Lamps on a circuit board form a small display, and each must light only its own mark. Please design the piece that keeps their light apart.

Datum: the board's top, beneath the centre of the cover panel. The cover panel's underside is 7.2 mm up, and a 0.25 mm diffusing film lies directly beneath it. The piece rises through an opening of 77 × 41 mm, R7, centred at (0, 24).

Four seven-segment numerals are centred at (±25, 13.5) and (±6.3, 32.5). Their segments lie at (0, 0), (0, ±5.6) and (±3.7, ±2.8) from each centre, and are about 4 mm long. Four battery bars stand at x 21.3, 24.1, 26.9 and 29.7, y 33. Two round lamps are at (±33.5, 13.5).

The board is 1.6 mm thick and has 2 mm holes at (±14, 9) for location. There is no load beyond light clamping. 20,000 a year.

Thirty-four separate wells in one piece call for a moulding; dark ABS stops the light.

The mask is 6.95 mm high, which with the film fills the 7.2 mm up to the panel. Its outline is 76.7 × 40.7 mm at the board and narrows by 1° a side, which leaves about 0.25 mm all round in the opening. Wells run right through: at the board they are 3.8 × 1.3 mm for segments and bars, and 4 mm round for the two lamps. They taper by 0.6° so that the core's blades draw out.

A solid block would sink and warp. So the piece is a 1.2 mm top plate with a 1.2 mm skirt, and only the wells have walls down to the board. Between neighbouring segments these are about 1.2 mm thick. The islands inside each numeral are cored as well.

Two 1.8 mm pegs locate it in the board's 2 mm holes. They taper for easy entry and reach 0.4 mm past the board.

The part in build123d (millimetres):

```python
"""Light mask. A well for each lamp of the display."""

import math
from build123d import *

DRAFT = 1
UNIT_H = 52
PANEL_T = 1.5
FILM_T = 0.3
DECK_TOP = UNIT_H - PANEL_T - FILM_T
WINDOW_W, WINDOW_L, WINDOW_R, WINDOW_Y = 77, 41, 7, 24
DIFFUSER_T = 0.25
NUMERALS = [(-6.3, 32.5), (6.3, 32.5), (-25, 13.5), (25, 13.5)]
SEGMENTS = [(0, 5.6, 0), (3.7, 2.8, 90), (3.7, -2.8, 90), (0, -5.6, 0), (-3.7, -2.8, 90), (-3.7, 2.8, 90), (0, 0, 0)]  # a to g
SEGMENT_L, SEGMENT_W = 3.8, 1.3
BATTERY_BARS, STROKE_LAMPS = [(21.3 + 2.8 * k, 33) for k in range(4)], [(-33.5, 13.5), (33.5, 13.5)]
BOARD_T = 1.6
BOARD_Z = 41.4
BOARD_TOP = BOARD_Z + BOARD_T
MASK_PEGS, MASK_WALL = [(-14, 9), (14, 9)], 1.2


def turned(profile, at=(0, 0, 0), way=(0, 0, 1)):
    """A round feature from (radius, length) corners, standing at a point."""
    with BuildPart() as feature:
        with BuildSketch(Plane(Plane(at, z_dir=way).location * Plane.XZ.location)):
            Polygon(*profile, align=None)
        revolve(axis=Axis(at, way))
    return feature.part


def post(d, z0, z1, at=(0, 0), draft=DRAFT):
    """A drafted boss or cored hole: d across at z0, narrowing toward z1."""
    return turned([(0, z0), (d / 2, z0), (d / 2 - abs(z1 - z0) * math.tan(math.radians(draft)), z1), (0, z1)], (*at, 0))


def window(grow):
    with BuildSketch() as face:
        with Locations((0, WINDOW_Y)):
            RectangleRounded(WINDOW_W + 2 * grow, WINDOW_L + 2 * grow, WINDOW_R + grow)
    return face.sketch


high = DECK_TOP - BOARD_TOP - DIFFUSER_T
with BuildPart() as mask:
    with BuildSketch():
        add(window(-0.15))
    extrude(amount=high, taper=DRAFT)
    with BuildSketch():
        add(window(-0.15 - MASK_WALL))
    extrude(amount=high - MASK_WALL, taper=DRAFT, mode=Mode.SUBTRACT)
    bars = sum(x for x, _ in BATTERY_BARS) / len(BATTERY_BARS), BATTERY_BARS[0][1]
    for places, wide, long in ((NUMERALS, 11.2, 15), ([bars], 12.4, 6.4), (STROKE_LAMPS, 8.4, 6.6)):
        with BuildSketch(Plane.XY.offset(high - MASK_WALL / 2)):
            with Locations(*places):
                RectangleRounded(wide, long, 1)
        extrude(amount=MASK_WALL / 2 - high, taper=0.6)
    with BuildSketch():
        with Locations(*NUMERALS):
            with Locations(*(Location((x, y), turn) for x, y, turn in SEGMENTS)):
                Rectangle(SEGMENT_L, SEGMENT_W)
        with Locations(*BATTERY_BARS):
            Rectangle(SEGMENT_W, SEGMENT_L)
        with Locations(*STROKE_LAMPS):
            Circle(2)
    extrude(amount=high, taper=0.6, mode=Mode.SUBTRACT)
    with BuildSketch():  # the islands between a numeral's wells are cored
        with Locations(*NUMERALS):
            with GridLocations(0, SEGMENTS[0][1], 1, 2):
                RectangleRounded(4, 2.2, 0.5)
    extrude(amount=high - MASK_WALL, taper=DRAFT, mode=Mode.SUBTRACT)
    for at in MASK_PEGS:
        add([post(3.2, high - MASK_WALL / 2, 0, at), post(1.8, 0, -BOARD_T - 0.4, at, 3)])

result = mask.part
```
